This plate closes the air box of a side-blown converter against 34 kPa. It lies on a 3 mm gasket on an 880 x 780 mm flange, which has 16 M12 threads: five along each long side at 209 mm pitch and five up each short side at 184 mm, corners shared, on an 836 x 736 mm rectangle. Behind it, 220 mm below the flange's centre, six 32 mm tuyeres lie in one level row. They fan out 7 degrees apart from a point 898 mm behind the plate's inner face, evenly about the centre line. The crew must see and rod all six through the plate, through an opening that a separate door closes. The door's lugs stand on the plate 365 mm either side of centre. Yearly need: six.

The outer tuyeres point 17.5 degrees off centre, so at the plate's outer face, 910 mm from where they fan out, their lines are 287 mm from the middle. With half a bore added that is 304 mm. An opening 620 mm wide lets a straight rod into each, and 70 mm of height leaves room to look past it. It is centred 220 mm below the middle, with 10 mm corner radii, and stops 55 mm short of the lugs' centres.

The plate is 12 mm S235, cut to the flange's outline with 13.5 mm holes. A strip that spans the 836 mm between side screws, with no help from its neighbours, sees 0.75 × 0.034 × 836² / 12² = 124 MPa, about half of yield. Welding suits the lugs, so plain mild steel is right.

CAD program (CadQuery, mm):

```python
"""Wind box cover."""

import cadquery as cq

PLATE = 12
HEARTH_Z = 610
TUYERE_Z = HEARTH_Z + 410
WIND_W = 780
WIND_H = 680
WIND_Z = 1240
WIND_RIM = 50
COVER_BOLTS = [(i * (WIND_W + 56) / 4, j * (WIND_H + 56) / 4) for i in range(-2, 3) for j in range(-2, 3) if 2 in (abs(i), abs(j))]
SIGHT = (620, 70)


sight = (
    cq.Workplane("XY")
    .center(0, TUYERE_Z - WIND_Z)
    .rect(*SIGHT)
    .extrude(PLATE)
    .edges("|Z")
    .fillet(10)
)

cover = (
    cq.Workplane("XY")
    .rect(WIND_W + 2 * WIND_RIM, WIND_H + 2 * WIND_RIM)
    .extrude(PLATE)
    .edges("|Z")
    .fillet(20)
    .faces(">Z")
    .workplane(origin=(0, 0, 0))
    .pushPoints(COVER_BOLTS)
    .hole(13.5)
    .cut(sight)
)

result = cover
```
